This block is the hip-end hinge of a thigh strut on a bed-top knee exerciser: it joins an aluminium channel to a shoulder screw in the end of a fixed bar. Measured outboard from the bar's end face, the screw has a 10 mm shoulder 16 mm long and a head 16 mm across and 7 mm high, and it turns in a plain bush 10 x 12 x 15 with an 18 mm flange; the channel is 32 mm wide and 15 mm deep, its open side faces inboard, its back lies 20.5 mm out, and it starts 45 mm from the hinge axis and may be drilled, but a slider runs inside it and comes within 65 mm of that axis. The strut swings between 19° and 116° above a bed that lies 17 mm below the axis, one block may see 500 N along the strut, and we need 2,000 a year.

A bush seat, a screw-head well and a long socket in one piece suit a moulding, and 30% glass nylon is stiff enough to hold the strut straight. The hinge end has a 16.5 mm radius, so it just clears the bed as it swings.

The socket grips the channel for about 80 mm and opens inboard, so it draws straight from the mould. Its walls are about 2.8 mm and the roof over the channel's back 3 mm. Pockets round the hub keep the rest near the same thickness.

Push and pull both go through two 4 mm spring pins, 52 and 61 mm from the axis, which leaves 2 mm to the slider. They are 36 mm long in a 38 mm block, so they bear on about 1.9 mm of each wall: 500 N / (4 x 4 x 1.9 mm) = 16 MPa, easy for this nylon. The bush bore is cored small and reamed to 12 mm, and the pin holes are drilled across afterwards. The well sinks the screw head below the outer face.

CAD program (build123d, mm):

```python
"""Pivot block: x runs along the strut from the hinge axis, z outboard from the socket's open edge, which lies 5.7 mm out from the bar's end face.

Sizes that end in _Y are distances from the machine's middle plane; the bar's end face is at HIP_BAR_Y."""

import math
from functools import cache
from build123d import *

def polar(r, angle, about=(0, 0)):
    return about[0] + r * math.cos(math.radians(angle)), about[1] + r * math.sin(math.radians(angle))


def bearing_to(point, start=(0, 0)):
    return math.degrees(math.atan2(point[1] - start[1], point[0] - start[0]))


HIP_BAR_Y = 173
CHANNEL_H = 32
STRUT_Y = 193.5  # the channel's back
STRUT_ENDS = (45, 353)
STRUT_PINS, STRUT_PIN_DEPTH = (52, 61), 7.5
BLOCK_Y, BLOCK_TOP_Y, BLOCK_HUB_Y = 178.7, 196.5, 174.2
BLOCK_R, BLOCK_W, BLOCK_L, BLOCK_WALL = 16.5, 38, 127, 2.6
HIP_SHOULDER, HIP_BUSH_D = (10, 16), 12


def normals(circles):
    """The outward direction of each straight that runs anticlockwise from one circle (x, y, r) to the next; a negative radius is a hollow."""
    return [bearing_to(b, a) - math.degrees(math.acos((a[2] - b[2]) / math.dist(a[:2], b[:2]))) for a, b in zip(circles, circles[1:] + circles[:1])]


DOWN = (Align.CENTER, Align.CENTER, Align.MAX)


def bends(corners, closed=False):
    """Each corner (x, y, radius) as (where its arc starts, the arc's middle, where it ends, degrees to the left, radius)."""
    points, found = [Vector(*c[:2]) for c in corners], []
    for k, (corner, here) in enumerate(zip(corners, points)):
        if len(corner) < 3 or not corner[2] or not closed and k in (0, len(points) - 1):
            found.append((here, here, here, 0, 0))
            continue
        come, go = (here - points[k - 1]).normalized(), (points[(k + 1) % len(points)] - here).normalized()
        turn = math.atan2(come.cross(go).Z, come.dot(go))
        lead, rise = corner[2] * abs(math.tan(turn / 2)), corner[2] * (1 / math.cos(turn / 2) - 1)
        found.append((here - come * lead, here + (go - come).normalized() * rise, here + go * lead, math.degrees(turn), corner[2]))
    return found


def joined(arcs):
    """The face inside arcs that straight lines join."""
    points, edges = [p for arc in arcs for p in arc[:3]], []
    if sum(a.cross(b).Z for a, b in zip(points, points[1:] + points[:1])) < 0:
        arcs = [arc[2::-1] for arc in reversed(arcs)]
    for arc, following in zip(arcs, arcs[1:] + arcs[:1]):
        if (arc[0] - arc[2]).length > 1e-6:
            edges.append(Edge.make_three_point_arc(*arc[:3]))
        if (arc[2] - following[0]).length > 1e-6:
            edges.append(Edge.make_line(arc[2], following[0]))
    return Face(Wire(edges))


def rounded(corners):
    """A polygon whose corners may have radii."""
    return joined(bends(corners, closed=True))


def both_ways(corners):
    """Half an outline, completed about the x axis."""
    return [*corners, *[(x, -y, *r) for x, y, *r in reversed(corners)]]


def wrapped(circles, inset=0):
    """The outline that runs anticlockwise round circles (x, y, r); a negative radius is a hollow."""
    circles = [(x, y, r - inset) for x, y, r in circles]
    outward, arcs = normals(circles), []
    for k, (*centre, r) in enumerate(circles):
        sweep = (outward[k] - outward[k - 1]) % 360 - 360 * (r < 0)
        arcs.append([Vector(*polar(r, outward[k - 1] + sweep * share, centre)) for share in (0, 0.5, 1)])
    return joined(arcs)


def bore(d, depth):
    """A hole that goes down from each of the current locations."""
    Cylinder(d / 2, depth, align=DOWN, mode=Mode.SUBTRACT)


def post(d, height, mode=Mode.ADD, draft=1):
    """A drafted boss or well that hangs from each of the current locations; d is its tip."""
    Cone(d / 2, d / 2 + height * math.tan(math.radians(draft)), height, align=DOWN, mode=mode)


def facing(at, way):
    """A location on a face whose outward normal is way."""
    return Location(Plane(origin=at, z_dir=way))


BLOCK_H = BLOCK_TOP_Y - BLOCK_Y
BLOCK_ROOF = STRUT_Y + 0.05 - BLOCK_Y
BLOCK_WELL = HIP_BAR_Y + HIP_SHOULDER[1] - 0.2 - BLOCK_Y


@cache
def block_body():
    half = BLOCK_W / 2
    with BuildPart() as body:
        extrude(wrapped([(0, 0, BLOCK_R), (STRUT_ENDS[0], 0, half), (BLOCK_L + 20, 0, half)]), BLOCK_H, taper=1)
        fillet(body.edges().group_by(Axis.Z)[-1], 2.5)
        with BuildSketch():  # hollow mouth
            with Locations((BLOCK_L + 40, 0)):
                Circle(45)
        extrude(amount=BLOCK_H, taper=-1, mode=Mode.SUBTRACT)
        with Locations((0, 0, BLOCK_H)):
            post(17, BLOCK_H - BLOCK_WELL, Mode.SUBTRACT)
    return body.part


def block_moulding():
    inside = CHANNEL_H / 2 + 0.05 + BLOCK_ROOF * math.tan(math.radians(0.6))
    with BuildPart() as block:
        add(block_body())
        extrude(rounded(both_ways([(STRUT_ENDS[0] - 0.16, inside), (BLOCK_L + 10, inside)])), BLOCK_ROOF, taper=0.6, mode=Mode.SUBTRACT)  # socket for the channel
        for hub, depth, inset in ((9.1, BLOCK_WELL - BLOCK_WALL, 0), (11.2, BLOCK_ROOF, 0.1)):  # pockets round the hub and the well
            with BuildSketch():
                add(wrapped([(0, 0, BLOCK_R), (STRUT_ENDS[0], 0, BLOCK_W / 2)], BLOCK_WALL + inset))
                with Locations((STRUT_ENDS[0] - BLOCK_WALL - inset, 0)):
                    Rectangle(BLOCK_W, BLOCK_W, align=(Align.MIN, Align.CENTER), mode=Mode.SUBTRACT)
                Circle(hub, mode=Mode.SUBTRACT)
                Rectangle(2 * BLOCK_L, 2 + 2 * inset, mode=Mode.SUBTRACT)
            extrude(amount=depth, taper=0.6, mode=Mode.SUBTRACT)
        post(18, BLOCK_Y - BLOCK_HUB_Y)
        with Locations(facing((0, 0, BLOCK_HUB_Y - BLOCK_Y), (0, 0, -1))):
            post(HIP_BUSH_D - 0.65, BLOCK_WELL + BLOCK_Y - BLOCK_HUB_Y, Mode.SUBTRACT, 0.6)
    return block.part


BLOCK_PINS = [(x, BLOCK_W / 2, STRUT_Y - STRUT_PIN_DEPTH - BLOCK_Y) for x in STRUT_PINS]

with BuildPart() as block:
    add(block_moulding())
    with Locations((0, 0, BLOCK_H)):
        bore(HIP_BUSH_D, BLOCK_TOP_Y - BLOCK_HUB_Y)
    with Locations(*[facing(at, (0, 1, 0)) for at in BLOCK_PINS]):
        bore(4, BLOCK_W)

result = block.part
```
